This is the core of a jug's screw stopper and houses the pour valve. Heights are from the ledge in the jug's collar.

- Collar: below the ledge a 52.0 mm bore with one right-hand ridge, 5 mm pitch, 48.8 mm inside. Above it a bowl, 67.2 mm across and 21 high. A stop, 4 high, stands on the ledge from 28.6 mm radius outward, a quarter turn from the spout.
- A ring seal, 55 mm across, works in the 2.0 mm above the ledge.
- The valve's lip, 31 mm across, closes upward at +1 and sinks 3.3. Its 6.2 mm stem takes an O-ring 6 × 1.5, an M6 washer and an 11 mm spring from 12 to 25, under a 14 mm retainer.
- A dome clips on at 24.7 and turns you with up to 2.5 N m.

Drink leaves toward the spout only; air enters opposite. Little heat should pass upward. 0.3 bar, 100 °C; 200,000 a year.

So many functions in one piece call for injection moulded PP, cored from both ends, with two slides for thread, ports and outside. Walls are about 2 mm.

The thread's crest is 51.4 mm, which overlaps the collar's ridge by 1.3 mm a side. Above it a groove 1.1 mm wide and 1.5 mm deep grips the ring seal, so that it doesn't roll while turning.

The valve seat has a 28 mm opening. Over it a chamber leads to an 18 × 8.5 mm pour port and a 4 × 4 mm air port. The stem runs in a 6.4 mm guide below its gland, and a 3 mm drain empties the spring well. Round the chamber an open cup takes a lid and becomes the air cell.

Six fins guide the stopper with 0.5 mm of play and end at +5, 1 mm above the stop. A lug reaches lower and meets the stop over about 8.6 mm²: 2.5 N m at 31 mm is 81 N, or 9 MPa. Eight notches in the rim take the dome's torque.

The model, in FreeCAD:

```python
"""Stopper body."""

import FreeCAD as App
import Part
from FreeCAD import Vector
from math import radians, sin, sqrt, tan

WALL, RIB_T, DRAFT, PLAY, BARB = 2, 1.4, 1, 0.2, 0.5
LEAD = 0.4
COLLAR_Z = 190
BOWL_R = 33.6
LEDGE_Z = 169
STOP_Z, STOP_L = 4, 9  # the stop that ends the stopper's turn: height over the ledge, length
PITCH, THREAD_H, THREAD_TIP, THREAD_ANGLE = 5, 1.7, 1, 30  # thread 52 x 5, to no standard
PLUG_R, PLUG_Z, THREAD_Z, THREAD_TURNS = 24, -17, -12.2, 2
GROOVE_W, GROOVE_DEPTH, GROOVE_LAND = 1.1, 1.5, 0.7  # the groove that grips the gasket, and the edge of the rib under it
CUP_R, SHELF_Z, DECK_R, DECK_Z, DECK_T = 28, 2, 32.4, 24.7, 1.5
LID_R, LID_Z, CURB_R, CURB_Z = 27.5, DECK_Z - WALL, 9, 26  # the lid that seals the cup, and the curb round the spring well
FIN_R, FIN_Y, FIN_Z = BOWL_R - 0.5, 10.5, STOP_Z + 1  # fins that guide the stopper in the collar's bowl, and pass over its stop
SEAT_R, SEAT_Z, ROOF_Z = 14, 1, 13.5  # valve seat and chamber
PORTS = [(18, 8.5, -1), (4, 4, 1)]  # pour port and air port: width, height, side
GUIDE_R, GUIDE_Z, WELL_R, WELL_Z, DRAIN_D = 3.2, 3, 6.3, 21, 3  # stem guide, and the spring well with its drain
GLAND_R, GLAND_Z, WASHER_Z, WASHER_T = 4.25, 8.4, 10.4, 1.6  # for an O-ring 6 x 1.5 and a washer ISO 7089 M6
KEY_ANGLES = [side * angle for angle in (25, 65, 105, 140) for side in (1, -1)]  # so that the dome fits one way only
KEY_R = 30
RETAINER_R = 7
SPRING_Z = WASHER_Z + WASHER_T


def lean(height, angle=DRAFT):
    return height * tan(radians(angle))


def turned(rows):
    """A solid turned about z, from rows of (x, z, corner radius)."""
    points = [Vector(row[0], 0, row[1]) for row in rows]
    edges = []
    last = points[0]
    for i, row in enumerate(rows[1:], 1):
        if len(row) == 2:
            edges.append(Part.makeLine(last, points[i]))
            last = points[i]
            continue
        back = (points[i - 1] - points[i]).normalize()
        ahead = (points[i + 1] - points[i]).normalize()
        half = back.getAngle(ahead) / 2
        reach = row[2] / tan(half)
        start, end = points[i] + back * reach, points[i] + ahead * reach
        middle = points[i] + (back + ahead).normalize() * (row[2] / sin(half) - row[2])
        edges.append(Part.makeLine(last, start))
        edges.append(Part.Arc(start, middle, end).toShape())
        last = end
    edges.append(Part.makeLine(last, points[0]))
    return Part.Face(Part.Wire(edges)).revolve(Vector(0, 0, 0), Vector(0, 0, 1), 360)


def rectangle(centre, u, v):
    """A rectangular wire, from its centre and half sides."""
    return Part.makePolygon([centre - u - v, centre + u - v, centre + u + v, centre - u + v, centre - u - v])


def tapered(centre, u, v, run):
    """A block that narrows by the draft along its run, from the centre and half sides of its base."""
    inset = lean(run.Length)
    base = rectangle(centre, u, v)
    end = rectangle(centre + run, u * (1 - inset / u.Length), v * (1 - inset / v.Length))
    return Part.makeLoft([base, end], True, True)


def ridge(tip_r, root_r, z, start, arc):
    """A right-hand thread ridge, from that height and angle on."""
    base = THREAD_TIP / 2 + lean(abs(tip_r - root_r), THREAD_ANGLE)
    profile = Part.makePolygon([
        Vector(root_r, 0, -base),
        Vector(tip_r, 0, -THREAD_TIP / 2),
        Vector(tip_r, 0, THREAD_TIP / 2),
        Vector(root_r, 0, base),
        Vector(root_r, 0, -base),
    ])
    helix = Part.Wire(Part.makeHelix(PITCH, PITCH * arc / 360, tip_r).Edges)
    thread = helix.makePipeShell([profile], True, True)
    return thread.rotated(Vector(0, 0, 0), Vector(0, 0, 1), start).translated(Vector(0, 0, z))


def port(width, height, side):
    """A drafted duct from the valve chamber out along x."""
    length = CUP_R - WELL_R
    growth = lean(length)
    centre = Vector(side * (WELL_R + WALL + 1), 0, SHELF_Z + WALL + 0.3 + height / 2)
    core = rectangle(centre, Vector(0, width / 2 - 1, 0), Vector(0, 0, height / 2 - 1))
    inner = core.makeOffset2D(1)
    outer = core.translated(Vector(side * length, 0, 0)).makeOffset2D(1 + growth)
    return Part.makeLoft([inner, outer], True, True)


def drain():
    """From the floor of the spring well out on the handle's side, which is uppermost in pouring."""
    return Part.makeCone(
        DRAIN_D / 2,
        DRAIN_D / 2 + lean(CUP_R, 0.6 * DRAFT),
        CUP_R,
        Vector(WELL_R - 1, 0, SPRING_Z + DRAIN_D / 2 - 0.3),
        Vector(1, 0, 0),
    )


def cup_fittings():
    """What stands in the stopper's cup: the chamber and spring well, and a tunnel over each port."""
    floor, top = SHELF_Z + WALL, ROOF_Z + WALL
    fittings = turned([(0, floor), (SEAT_R + WALL + 0.2, floor), (SEAT_R + WALL, top, 2), (CURB_R + 0.15, top, 0.8), (CURB_R, DECK_Z), (CURB_R - LEAD, CURB_Z), (0, CURB_Z)])
    for (width, _, side), roof in zip(PORTS, (top - 0.3, top + 0.7)):
        tunnel = tapered(
            Vector(side * CUP_R * 0.65, 0, floor - 1),
            Vector(CUP_R * 0.4, 0, 0),
            Vector(0, width / 2 + WALL + 0.2, 0),
            Vector(0, 0, roof - floor + 1),
        )
        fittings = fittings.fuse(tunnel)
    return fittings.common(Part.makeCylinder(CUP_R - WALL / 2, 2 * DECK_Z))


def fins():
    """Six guide fins, of which two flank the pour port, and the lug that ends the turn."""
    top, inner, outer = COLLAR_Z - LEDGE_Z, FIN_Y - RIB_T / 2, FIN_Y + RIB_T / 2
    root, tip = CUP_R - 3, sqrt(FIN_R ** 2 - outer ** 2)
    outline = [(root, inner - 2.3), (root + 2.3, inner), (tip, inner + 0.1), (tip, outer - 0.1), (root, outer)]
    profile = Part.makePolygon([Vector(x, y, FIN_Z) for x, y in outline + outline[:1]])
    flanking = Part.Face(profile).extrude(Vector(0, 0, top - FIN_Z))
    flanking = flanking.fuse(flanking.mirror(Vector(0, 0, 0), Vector(0, 1, 0)))
    flanking = flanking.fuse(flanking.mirror(Vector(0, 0, 0), Vector(1, 0, 0)))
    middle = Part.makeBox(RIB_T, 2 * BOWL_R, top - FIN_Z, Vector(-RIB_T / 2, -BOWL_R, FIN_Z))

    lug_w, lug_h = BOWL_R - CUP_R + 3, FIN_Z - SHELF_Z
    lug_at = Vector(0, CUP_R + 2, SHELF_Z + 0.1 + lug_h / 2)
    lug = tapered(lug_at, Vector(0, lug_w / 2, 0), Vector(0, 0, lug_h / 2), Vector(-STOP_L, 0, 0))
    lug_root = Part.makeBox(RIB_T / 2, lug_w, lug_h, lug_at - Vector(0, lug_w / 2, lug_h / 2))

    ring = turned([(CUP_R - 1, SHELF_Z), (FIN_R, SHELF_Z), (FIN_R, top - 3), (CUP_R + 1, top), (CUP_R - 1, top)])
    return flanking.fuse(middle).fuse(lug).fuse(lug_root).removeSplitter().common(ring)


floor, under, band = SHELF_Z + WALL, DECK_Z - DECK_T, LID_R + WALL
rib_r, rib_z = PLUG_R + GROOVE_DEPTH, SHELF_Z - 0.05 - GROOVE_W
cup = [(0, floor), (CUP_R - WALL - 0.1, floor), (CUP_R - WALL + 0.2, LID_Z), (LID_R, LID_Z), (LID_R, DECK_Z - LEAD), (LID_R + LEAD, DECK_Z)]
deck = [(DECK_R - 0.5, DECK_Z), (DECK_R, DECK_Z - 0.6), (DECK_R, under + BARB), (DECK_R - BARB, under), (band, under - 0.1, 0.3), (band, LID_Z - 1), (CUP_R, LID_Z - 2.5)]
groove = [(PLUG_R, rib_z), (rib_r, rib_z - lean(GROOVE_DEPTH), 0.2), (rib_r, rib_z - GROOVE_LAND), (PLUG_R, rib_z - GROOVE_LAND - GROOVE_DEPTH)]
plug = [(CUP_R, SHELF_Z), (PLUG_R, SHELF_Z - 0.05), *groove, (PLUG_R, PLUG_Z, 0.8), (0, PLUG_Z)]
seat = [(0, PLUG_Z), (PLUG_R - WALL + 0.2, PLUG_Z), (PLUG_R - WALL, SHELF_Z, 0.8), (SEAT_R + 4.2, SHELF_Z), (SEAT_R + 3.6, SEAT_Z, 0.5), (SEAT_R, SEAT_Z, 0.5)]
chamber = [(SEAT_R - 0.2, ROOF_Z, 0.5), (WELL_R + WALL, ROOF_Z, 0.8), (WELL_R + WALL - 0.1, WASHER_Z - 1), (GUIDE_R + WALL, GLAND_Z - WALL), (GUIDE_R + WALL - 0.1, GUIDE_Z), (0, GUIDE_Z)]
well = [(0, CURB_Z), (RETAINER_R + 0.4, CURB_Z), (RETAINER_R + 0.3, WELL_Z), (WELL_R + 0.15, WELL_Z), (WELL_R, WASHER_Z)]
gland = [(GLAND_R, WASHER_Z, 0.3), (GLAND_R, GLAND_Z), (GUIDE_R + 0.05, GLAND_Z), (GUIDE_R, GUIDE_Z), (0, GUIDE_Z)]

# the drain's way across the chamber
drain_way = tapered(
    Vector(SEAT_R - 3, 0, ROOF_Z + 0.5),
    Vector((SEAT_R - WELL_R + 1) / 2, 0, 0),
    Vector(0, DRAIN_D / 2 + RIB_T + 0.2, 0),
    Vector(0, 0, -(ROOF_Z + 0.8 - WASHER_Z)),
)

# the seam of the turned body lies in a key notch, so that it splits no face of the rim
part = turned(cup + deck + plug).rotated(Vector(0, 0, 0), Vector(0, 0, 1), KEY_ANGLES[2])
part = part.fuse(ridge(PLUG_R + THREAD_H, PLUG_R - 0.2, THREAD_Z, 0, 360 * THREAD_TURNS))
part = part.fuse(cup_fittings())
part = part.fuse(fins())
part = part.cut(turned(seat + chamber))
part = part.fuse(drain_way)
part = part.cut(turned(well + gland))
part = part.cut(drain())
for size in PORTS:
    part = part.cut(port(*size))

# notches for the dome's keys
notch = Part.makeBox(
    2 * (DECK_R - KEY_R + PLAY),
    RIB_T + 2 * PLAY,
    WALL,
    Vector(KEY_R - PLAY, -RIB_T / 2 - PLAY, DECK_Z - WALL),
)
for angle in KEY_ANGLES:
    part = part.cut(notch.rotated(Vector(0, 0, 0), Vector(0, 0, 1), angle))

result = part
Part.show(result)
```
